The goalkeeper's rod of a football table is a sliding, turning member that runs in a 14.35 mm bearing and over a fixed 9 mm steel rod inside it. Distances count from its handle end. The knob covers the first 37 mm and is held by a 4 mm cross pin at 31 mm. A stop collar is centred at 281 mm and the figure at 537 mm, both with 14.2 mm bores and an M6 set screw whose 4 mm dog, 1.5 mm long, points at the tube from behind. A plastic guide bush, 12.08 mm across and 12 mm long below its head, sits in the far end at 797 mm. Drawn out, the handle takes 200 N at 197 mm beyond the bearing. Yearly need: 4,000.

The bearing sets the outside at 14 mm and the inner rod needs a free bore, so the stock is 14 x 2 mm tube with a 10 mm bore. The load gives 200 N x 197 mm = 39 Nm, or 198 MPa. That is about where annealed stainless 304 yields, so half-hard drawn tube with 760 MPa proof stress is called out.

Nothing may enter the bore, where the inner rod passes. The two dogs therefore sit in blind flat seats, 4.1 mm wide and 1 mm deep, which leave 1 mm of wall. They carry push and twist without relying on friction. Only the knob's pin goes right through, in a 3.97 mm hole that grips it.

The far end is bored to 12 mm for a press fit, 13 mm deep, so the bush seats on its head and not on the bore's floor. Both ends are chamfered 0.5 mm, to enter the knob, the bearing and the figure.

The part in CadQuery (millimetres):

```python
"""Keeper tube."""

import cadquery as cq

INNER = 365
CHAMFER = 1
TUBE_D, TUBE_WALL = 14, 2
REACH, KNOB_Y, TUBE_IN = 320, 440, 37  # the tube's end and the knob's neck, pushed in
TUBE_L = REACH + KNOB_Y + TUBE_IN
BUSH_D = 12
BUSH_L = 12
DOG_SEAT = 4.1
DOG_DEEP = 1
KEEPER_REACH = 60
COLLAR_L = 14
BUMPER_L = 10
THRUST_T = 2
PIN_Z = 6
PIN_SEAT = 3.97
PLUNGER_IN = 30
PULL_Y = INNER - PLUNGER_IN - THRUST_T - BUMPER_L  # where the bumper's seat stands as it meets the plunger
HEEL = 2 * KEEPER_REACH - PULL_Y  # the face that the bumper lies on
COLLAR_Y = HEEL + COLLAR_L / 2

# Along the back of the tube, one for each figure and collar.
dog_seats = (
    cq.Workplane("YZ", origin=(-TUBE_D / 2, 0, 0))
    .pushPoints([(0, TUBE_L - REACH + y) for y in (KEEPER_REACH, COLLAR_Y)])
    .circle(DOG_SEAT / 2)
    .extrude(DOG_DEEP)
)

pin_hole = (
    cq.Workplane("XZ", origin=(0, TUBE_D / 2, TUBE_IN - PIN_Z))
    .circle(PIN_SEAT / 2)
    .extrude(TUBE_D)
)

# The knob's end is at z = 0; the other is bored for the guide bush.
result = (
    cq.Workplane("XY")
    .circle(TUBE_D / 2)
    .extrude(TUBE_L)
    .edges("%CIRCLE")
    .chamfer(CHAMFER / 2)
    .faces(">Z")
    .workplane()
    .cboreHole(TUBE_D - 2 * TUBE_WALL, BUSH_D, BUSH_L + 1)
    .cut(dog_seats)
    .cut(pin_hole)
)
```
